A rear corner of a cabinet's hood has no post beneath it, and this part must carry it from the nearest upright, a 25 mm square steel tube with a 2 mm wall. Measured from the upright's side face and from the underside of the hood's rail, the 25 mm wide rail lies 150 to 175 mm out, and the hood presses down on it there with 200 N. The tubes end flush on the docking side, where nothing may stand proud, a floating part begins 30 mm behind that face, and the zone from 55 to 145 mm out must stay open from 130 mm below the rail downward, so that an air isolator can be reached; the frame is welded and coated as one, 40 a year.

This is a bracket loaded in one plane, so a flat plate set on edge does the work. I cut it by laser from 6 mm S235 and weld it to both tubes; no bending or tooling is needed.

The root runs 155 mm down the upright, which spreads the 200 × 162.5 = 32,500 N mm moment along its thin wall. The lower edge runs level for 35 mm, then slopes up to an arm 40 mm deep, and so stays out of the isolator's open zone. A 50 mm radius joins slope and arm.

The highest bending stress lies in that radius, about 100 mm out: 200 × 62.5 / (6 × 43² / 6) = 7 MPa. The tip rises to meet the rail's full 25 mm width. Being only 6 mm thick, the plate fits easily between the docking face and the floating part.

The part in build123d (millimetres):

```python
"""Portal knee. Carries the hood's rear corner from the portal post; the origin is on the post, 15 above the knee's upper corner there."""

from build123d import *

X, Y, Z = Vector(1, 0, 0), Vector(0, 1, 0), Vector(0, 0, 1)
FRAME_Y = 420
POST = 25
PORTAL_Y = 232.5
GUSSET_T = 6
SKETCH_PLANES = {"X": Plane.YZ, "Y": Plane.XZ, "Z": Plane.XY}
AXES = {"X": X, "Y": Y, "Z": Z}


def both(half, middle=0):
    return (middle - half, middle + half)


def outline(plane, corners):
    """A sketch through corners (u, v) or (u, v, radius)."""
    with BuildSketch(plane) as sketch:
        Polygon(*[c[:2] for c in corners], align=None)
        for u, v, radius in (c for c in corners if len(c) == 3):
            fillet(sketch.vertices().sort_by_distance((u, v, 0))[0], radius)
    return sketch.sketch


def prism(axis, corners, span, mode=Mode.ADD):
    """An outline extruded along an axis; its corners are (y, z) for X, (x, z) for Y and (x, y) for Z."""
    plane = SKETCH_PLANES[axis]
    start = Plane(AXES[axis] * min(span), plane.x_dir, plane.z_dir)
    extrude(outline(start, corners), abs(span[1] - span[0]), dir=AXES[axis], mode=mode)


reach = FRAME_Y - PORTAL_Y - POST / 2
with BuildPart() as knee:
    prism("X", [(0, -15), (0, -170), (35, -170), (85, -55, 50), (reach, -55), (reach, 0), (reach - 30, 0), (reach - 45, -15)], both(GUSSET_T / 2))

result = knee.part
```
